Protect the rear of a small encoder's round circuit board, 58 mm in diameter, inside a closed motor at up to 93 °C. Measured from the board's surface and centre, a socket 20.8 mm wide, 4.1 mm deep and 4.3 mm high has its middle 22.5 mm above the centre; its cable plug enters from the rim, and a fitter must reach the latch on top with a finger. Three M2.5 screws on a 51 mm circle, at 30, 150 and 270 degrees, clamp cover and board to the body below. Through the board's 9 mm central hole a fitter drives a screw with a 7 mm head. Free height is 19.9 mm, and the cable loops round outside 84 mm diameter. The motor is made 2,000 times a year.

The cap touches a live board at 93 °C, so it must insulate and keep its shape under screws. Glass-filled PBT does both, and moulding gives walls, bosses and holes in one shot.

It is a drum of 58 mm diameter, 7 mm high, with 1.5 mm walls, which leaves 5.5 mm of height for the components. At the socket I cut a bay 23 mm wide, open at the rim and above. The plug slides in and a finger reaches its latch, while the bay's own wall still shields the board.

A central tube of 9 mm bore stands on the board. The clamping screw and its key pass through, and a dropped screw cannot get among the components.

Three bosses, 5.6 mm in diameter, also stand on the board, so the screws press through solid plastic and do not bend the roof. All walls have draft along the one opening direction.

The part in CadQuery (millimetres):

```python
"""Encoder cap. Its rim, bosses and central tube stand on the board; the bay is open above, so that a finger reaches the plug's latch."""

import math

import cadquery as cq

DRAFT = 1
MOULD_R = 0.6
CLEAR = {2.5: 2.9, 3: 3.4, 4: 4.5, 5: 5.5, 8: 9}
ENCODER_D = 58
BOARD_BORE = 9
LID_H = 7
LID_WALL = 1.5
LID_BOSS_D = 5.6
LID_NOTCH_W = 23
LID_NOTCH_R = 19
LID_SCREW = 2.5
LID_CIRCLE = 51
LID_ANGLE = 30


def cap_body(inset):
    """A drum with a bay for header and plug; with an inset, the room inside it."""
    drum = cq.Workplane("XY").circle(ENCODER_D / 2 - inset).extrude(LID_H - inset, taper=DRAFT)
    outline = (
        cq.Sketch()
        .push([(0, LID_NOTCH_R - inset + ENCODER_D / 4)])
        .rect(LID_NOTCH_W + 2 * inset, ENCODER_D / 2)
        .reset()
        .vertices()
        .fillet(1 + inset)
    )
    bay = cq.Workplane("XY").placeSketch(outline).extrude(LID_H, taper=-DRAFT)
    # the two upright edges where the bay breaks through the rim
    return (
        drum.cut(bay)
        .edges()
        .filter(lambda e: 1 < e.Center().z < LID_H - inset - 1 and e.Center().y > LID_NOTCH_R + 2)
        .fillet(1 + LID_WALL - inset)
    )


roof = LID_H - LID_WALL
tube = cq.Workplane("XY").circle(BOARD_BORE / 2 + LID_WALL).extrude(roof, taper=-DRAFT)
# LID_BOSS_D is the diameter at the roof
bosses = (
    cq.Workplane("XY")
    .polarArray(LID_CIRCLE / 2, LID_ANGLE, 360, 3)
    .circle(LID_BOSS_D / 2 - roof * math.tan(math.radians(DRAFT)))
    .extrude(roof, taper=-DRAFT)
)
bore = cq.Workplane("XY").circle(BOARD_BORE / 2).extrude(LID_H, taper=DRAFT / 2)
screw_holes = (
    cq.Workplane("XY")
    .polarArray(LID_CIRCLE / 2, LID_ANGLE, 360, 3)
    .circle(CLEAR[LID_SCREW] / 2)
    .extrude(LID_H, taper=DRAFT / 2)
)

cap = (
    cap_body(0)
    .cut(cap_body(LID_WALL))
    .union(tube)
    .union(bosses)
    .edges()
    .filter(lambda e: abs(e.Center().z - roof) < 0.1)
    .fillet(MOULD_R)
    .cut(bore)
    .cut(screw_holes)
)

result = cap
```
